Guard for a small toothed belt drive inside a spray coating chamber. Keeps fingers and mist off the belt.

Datum: the screw pulley's axis and the outer face of the motor plate behind it.

- The motor pulley's axis is 80 mm to one side and moves 2 mm either way to tension the belt. Its flanges are 36 mm in diameter.
- Belt and screw pulley are 34 mm across. Both pulleys end 23 mm off the plate.
- The plate is 64 mm high and runs from 27 mm beyond the screw pulley's axis to 35 mm beyond the motor's. It has M3 threads, 7 mm deep: two 19.5 mm outside the screw axis and 20 mm up and down, and two 28.5 mm outside the motor axis and 14 mm up and down.
- No deeper than 40 mm. It must pull straight off for service.
- Water mist, solvent on wiping cloths.
- 120 a year.

At 120 a year a mould won't pay, and folded sheet would need welded corners to keep mist out. I mill the cover from a slab of black acetal, which stands wiping with solvent and needs no coating.

The outline is the motor plate's, 142 x 64 mm, so no edge stands out. The pocket is one long slot, 44.7 mm wide and 26 mm deep, cut in one set-up. It leaves 4 mm beside the motor pulley's flanges and 3 mm beyond the pulleys' ends. Its ends are centred 2 and 83 mm from the screw's axis, so that the motor pulley keeps over 5 mm at full take-up.

With a 4 mm front wall the cover is 30 mm deep. The corners outside the slot stay solid, and the four screws run through them. Their heads are sunk 6 mm, so M3 x 30 screws reach 6 mm into the plate. With nothing hooked behind the plate, the cover pulls straight off. The front edge has a 2 mm chamfer.

The part in OpenSCAD (millimetres):

```openscad
// Belt cover. The motor plate's outer face is x = 0, and the cover stands out toward -x; the screw pulley's axis is at y = 0, z = 42, the motor pulley's at y = 80.

$fn = 96;
eps = 0.01;

CLEAR = 3.4;          // M3
COUNTERBORE = 6.5;    // M3
SCREW_Z = 42;
BELT_CENTRES = 80;
MOTOR_PLATE_Y = [-27, 115];
MOTOR_PLATE_H = 64;
COVER_T = 30;
COVER_SINK = 6;
COVER_WALL = 4;
COVER_BEVEL = 2;
COVER_ROOM = [2, 83];
COVER_CORNER = 4;
PULLEY_D = 30.7;

function both(v) = [-v, v];

// [y, z] of each screw
COVER_SCREWS = concat(
    [for (z = both(20)) [MOTOR_PLATE_Y[0] + 7.5, SCREW_Z + z]],
    [for (z = both(14)) [BELT_CENTRES + 28.5, SCREW_Z + z]]
);

// Stands a shape drawn in y and z along +x, starting at the given x.
module along_x(x) {
    translate([x, 0, 0]) rotate([90, 0, 90]) children();
}

// The rounded block, bevelled around its outer face.
module cover_body() {
    along_x(-COVER_T)
        hull()
            for (y = [MOTOR_PLATE_Y[0] + COVER_CORNER, MOTOR_PLATE_Y[1] - COVER_CORNER],
                 z = both(MOTOR_PLATE_H / 2 - COVER_CORNER))
                translate([y, SCREW_Z + z, 0]) {
                    cylinder(r1 = COVER_CORNER - COVER_BEVEL, r2 = COVER_CORNER, h = COVER_BEVEL);
                    translate([0, 0, COVER_BEVEL])
                        cylinder(r = COVER_CORNER, h = COVER_T - COVER_BEVEL);
                }
}

// The room for the belt and both pulleys, open toward the motor plate.
module belt_room() {
    along_x(COVER_WALL - COVER_T)
        linear_extrude(COVER_T - COVER_WALL + eps)
            hull()
                for (y = COVER_ROOM)
                    translate([y, SCREW_Z]) circle(d = PULLEY_D + 14);
}

module counterbored(points, through, sink) {
    along_x(-COVER_T)
        for (p = points)
            translate([p[0], p[1], -eps]) {
                cylinder(d = CLEAR, h = through + 2 * eps);
                cylinder(d = COUNTERBORE, h = sink + eps);
            }
}

module belt_cover() {
    difference() {
        cover_body();
        belt_room();
        counterbored(COVER_SCREWS, COVER_T, COVER_SINK);
    }
}

belt_cover();
```
